The workshop tunes the heel of our prosthetic foot with an exchangeable soft piece between two carbon leaves, both 40 mm wide. It must go in and out by hand, from the side, with the foot assembled.

Datum: the front face of a lug under the upper leaf. The gap is 2.2 mm high at 22 mm ahead of it, 7.8 mm at 7 mm ahead and 15 mm at 6 mm behind. The upper face is flat and rises rearward at 11.5 degrees; the lower one is curved, then straight. The lug is 24 mm wide, 4.5 mm high and 9 mm long, and square in front; its sides are upright for 1.5 mm under the leaf and slope inward below that.

Each heel strike squeezes the piece by up to a third and drives it rearward. Each toe-off opens the gap by about 2 mm, and it must neither fall out nor rattle. Salt water; 2,000 a year.

Squeezing by a third at every step calls for an elastomer. Polyurethane of 75 Shore A, about 7 MPa, is also soft enough to fold over the lug by hand. It must be a polyether type, since water slowly breaks down the polyester types.

The wedge fills the gap from about 2 mm high in front to 15 mm at the back, and is 31 mm wide. Its lower face is 0.7 degrees steeper than the gap, so it is squeezed by about 0.5 mm at the back and does not rattle at rest. Toe-off opens the gap by 2 mm, though, and in a pocket with play round the lug the wedge would then come loose by about 1.5 mm and could rattle; the lug would still reach 3 mm into it and keep it from falling out. The pocket is therefore 23.4 mm wide, 0.6 mm less than the lug, so that the side walls grip the upright part of the lug's sides by 0.3 mm each and carry the wedge's 6 g or so while the gap is open: they press with roughly 1 N a side, which at a friction of 0.2 holds 0.4 N, against a weight of 0.06 N.

A pocket closes round the lug in front and at both sides. The front wall bears on the lug's square face and stops the wedge from working rearward. The side walls are just under 4 mm thick, which still lets them fold as the wedge slides in. The pocket is 5.7 mm deep over a 4.5 mm lug, and the rubber bulges into that room.

Injection moulding suits the shape: the cavity draws off the thin end, and the core forms the pocket and the 3 mm hollow in the back.

The model, in build123d:

```python
"""Heel wedge, placed as in the foot: Y points to the heel, Z up.

The brief's datum, the front face of the lug, meets the upper leaf at Y 7.3, Z 30.4.
"""

from math import radians, tan
from build123d import *

SLOPE = 11.5  # degrees by which the upper leaf rises toward the heel
ATTACHMENT_T = 6.5
FILM_T = 0.25
INSTEP = Pos(0, -70.5, 21.5) * Rot(SLOPE, 0, 0)  # on the film that lies over the upper leaf's front end
JOINT = INSTEP * Pos(0, 0, -FILM_T - ATTACHMENT_T)  # underside of the upper leaf, at its front end
HEEL_END_T = 4.5
HEEL_END = 48
HEEL_SEAT = 4.5
DRAFT = 1
POCKET_PLAY = 0.2
WEDGE_W, WEDGE_FRONT, WEDGE_BACK, WEDGE_HOLLOW, WEDGE_LIP = 31, -15, 13.5, 3, 1.5
WEDGE_SQUEEZE, WEDGE_APEX = 0.7, 40  # degrees by which it is steeper than its gap, about where the leaves part
LUG_W = 24
LUG_Y = 78
LUG_L = 9
LUG_H = 4.5
LUG_CLEAR = 1.2
LUG_GRIP = 0.3  # by which each side wall presses on the lug, to hold the wedge up while toe-off opens the gap
ACROSS = 50  # reaches past both sides of the foot


def side(frame, y, z):
    """A point of a frame, in the foot's side view."""
    point = (frame * Pos(0, y, z)).position
    return point.Y, point.Z


def outline(corners):
    """A face with corners (u, v, radius); a radius of 0 stays sharp."""
    with BuildSketch() as sketch:
        with BuildLine():
            Polyline([c[:2] for c in corners], close=True)
        make_face()
        for u, v, radius in corners:
            if radius:
                fillet(sketch.vertices().sort_by_distance((u, v, 0))[0], radius)
    return sketch.sketch


def both_sides(half):
    """Corners of one half, followed by their mirror images."""
    return half + [(-x, y, radius) for x, y, radius in reversed(half)]


HEEL_TOP = [(*side(JOINT, 0, 0), 0), (*side(JOINT, 57, 0), 68), (34.5, HEEL_SEAT + HEEL_END_T, 33), (HEEL_END, HEEL_SEAT + HEEL_END_T, 0)]


def leaf_profile(one_face, other_face):
    return Plane.YZ * outline(one_face + other_face[::-1])


def wedge_envelope():
    """The gap between the upper and the lower leaf that the wedge fills, made steeper by the squeeze."""
    half, flare = WEDGE_W / 2, (WEDGE_BACK - WEDGE_FRONT) * tan(radians(DRAFT))
    with BuildPart() as gap:
        extrude(outline(both_sides([(half - flare, WEDGE_FRONT, 0), (half, WEDGE_BACK, 0)])), ACROSS, dir=(0, 0, 1))
        split(bisect_by=Plane(JOINT), keep=Keep.BOTTOM)
        under_wedge = leaf_profile(HEEL_TOP, [(HEEL_TOP[0][0], -5, 0), (HEEL_END, -5, 0)])
        extrude(under_wedge.rotate(Axis((JOINT * Pos(0, WEDGE_APEX, 0)).position, (1, 0, 0)), -WEDGE_SQUEEZE), ACROSS, both=True, mode=Mode.SUBTRACT)
    return gap.part


with BuildPart() as wedge:
    add(wedge_envelope())
    back = wedge.faces().sort_by(Axis.Y)[-1].bounding_box()
    with BuildSketch(Plane.YZ):  # hollow back
        with BuildLine():
            ends = (WEDGE_BACK, back.min.Z + WEDGE_LIP), (WEDGE_BACK, back.max.Z - WEDGE_LIP)
            ThreePointArc(ends[0], (WEDGE_BACK - WEDGE_HOLLOW, back.center().Z), ends[1])
            Line(*ends)
        make_face()
    extrude(amount=ACROSS, both=True, mode=Mode.SUBTRACT)
    floor, face = side(JOINT, LUG_Y, -LUG_H - LUG_CLEAR), side(JOINT, LUG_Y, 1)
    with BuildSketch(Plane.YZ):  # pocket for the lug, walled in front and at both sides
        add(outline([(*floor, 0.5), (WEDGE_BACK + 1, floor[1] - POCKET_PLAY, 0), (*side(JOINT, LUG_Y + LUG_L + 4, 1), 0), (*face, 0)]))
    extrude(amount=LUG_W / 2 - LUG_GRIP, both=True, mode=Mode.SUBTRACT)

result = wedge.part
```
